Cover for the electronics of a delivery drone. Datum: the craft's axis and the top of its hexagonal deck, whose flats are 184 mm out and face arms at 0, 60 ... 300°.

- It presses on a soft gasket 4.5 mm thick that lies on the deck from 180 to 184 mm out.
- Equipment underneath reaches 36 mm above the deck.
- The arms, 19 mm wide, leave with their tops 2 mm below the deck's top. Mast brackets begin 192 mm out on the 0° and 180° arms.
- Four elastic rings pull it down with 12 N each, on M3 studs 16 mm above the deck. They stand 24 mm beside the middle of the 60, 120, 240 and 300° flats, toward the nose or tail corner.
- Radios at 915 MHz and 2.4 GHz work underneath.
- Sun and showers; removed at every battery change.
- 50 a year, with cheap tooling.

The radios rule out metal, and 50 a year doesn't pay for an injection mould. I vacuum-form 2 mm ASA, which stands sunlight, over a raised tool; it thins to about 1.65 mm.

A raised tool needs draft. The crown leans in by 16° and the short skirt by 3°, with a 5 mm radius round the top. The inside is 38.3 mm above the deck, 2.3 more than the equipment needs.

Between skirt and crown runs a ledge that squeezes the foam from 4.5 to 3.15 mm. The skirt, 187 mm out to the flats, hangs 1 mm below the deck's top and so, between the arms, covers the gasket and the deck's upper edge from rain, yet stays 5 mm from the mast brackets.

That leaves only 1 mm over the arms, so the rim is notched there, 25 mm wide and 2 mm high. In the notches it ends 1 mm above the deck's top: the ledge still keeps falling rain off the gasket, but driven rain can wet its lowest millimetre. The lid can then be pressed further into the foam while the rings go on. Four 3.4 mm holes take the studs.

The part in CadQuery (millimetres):

```python
"""Lid, drawn at its height in the craft: z = 0 is the ground it stands on, the deck's top is at z = 357, and the nose points to -y."""

from math import atan, cos, degrees, radians, sin, sqrt, tan
import cadquery as cq

CLEAR_M3 = 3.4
LATCH_TABS = ((60, 24), (120, -24), (240, 24), (300, -24))  # the arm, and how far beside it
LID_WALL = 1.65
LID_RIM, LID_LEDGE, LID_FOOT, LID_TOP = (187, 356), (186.7, 361.8), (179, 361.8), (169, 397)
LID_SKIRT_CORNER, LID_CORNER, LID_LEDGE_R, LID_COVE_R, LID_TOP_R = 21, 14, 3.7, 2, 5
LID_SLOPE = degrees(atan((LID_FOOT[0] - LID_TOP[0]) / (LID_TOP[1] - LID_FOOT[1])))
LID_NOTCH = (25, 2)  # over each arm
STUD_Z = 373
STUD_X = LID_FOOT[0] - (STUD_Z - LID_FOOT[1]) * tan(radians(LID_SLOPE))


def hexagon(apothem, corner, height):
    """Round-cornered hexagon with a flat toward each arm."""
    radius = apothem / cos(radians(30))
    points = [cq.Vector(radius * cos(radians(a)), radius * sin(radians(a)), height) for a in range(30, 390, 60)]
    outline = cq.Wire.makePolygon(points, close=True)
    return outline.fillet2D(corner, outline.Vertices())


def tier(rows, corner, inset):
    """Hexagonal frustums through (apothem, height) rows whose corners keep their centres when the wall is inset."""
    wires = [hexagon(apothem, corner - inset, z) for apothem, z in rows]
    return cq.Workplane(obj=cq.Solid.makeLoft(wires, True))


def inset_row(low, high, wall, height):
    """The row at that height on the wall through two rows, moved in by its thickness."""
    slope = (high[0] - low[0]) / (high[1] - low[1])
    return low[0] + slope * (height - low[1]) - wall * sqrt(1 + slope**2), height


def lid_form(wall=0, past=0):
    """The lid as a solid; with wall, the room inside it, which runs past the rim."""
    ledge_z, top_z = LID_LEDGE[1] - wall, LID_TOP[1] - wall
    skirt = tier([inset_row(LID_RIM, LID_LEDGE, wall, z) for z in (LID_RIM[1] - past, ledge_z)], LID_SKIRT_CORNER, wall)
    crown = tier([inset_row(LID_FOOT, LID_TOP, wall, z) for z in (ledge_z, top_z)], LID_CORNER, wall)
    form = skirt.union(crown)
    ledge = form.faces("|Z").faces(">Z[1]").val()
    form = form.newObject(ledge.outerWire().Edges()).fillet(LID_LEDGE_R - wall)
    ledge = form.faces("|Z").faces(">Z[1]").val()
    form = form.newObject(ledge.innerWires()[0].Edges()).fillet(LID_COVE_R + wall)
    return form.faces(">Z").edges().fillet(LID_TOP_R - wall)


outer, room = lid_form(), lid_form(LID_WALL, 5)
notches = (
    cq.Workplane("XY")
    .workplane(offset=LID_RIM[1] - LID_NOTCH[1])
    .polarArray(LID_RIM[0], 0, 360, 6)
    .rect(10, LID_NOTCH[0])
    .extrude(2 * LID_NOTCH[1])
)
lid = outer.cut(room).cut(notches)

outward = (cos(radians(LID_SLOPE)), 0, sin(radians(LID_SLOPE)))
for angle, beside in LATCH_TABS:
    seat = cq.Plane(origin=(STUD_X, beside, STUD_Z), xDir=(0, 1, 0), normal=outward)
    stud_hole = cq.Workplane(seat).circle(CLEAR_M3 / 2).extrude(5, both=True)
    lid = lid.cut(stud_hole.rotate((0, 0, 0), (0, 0, 1), angle))

result = lid
```
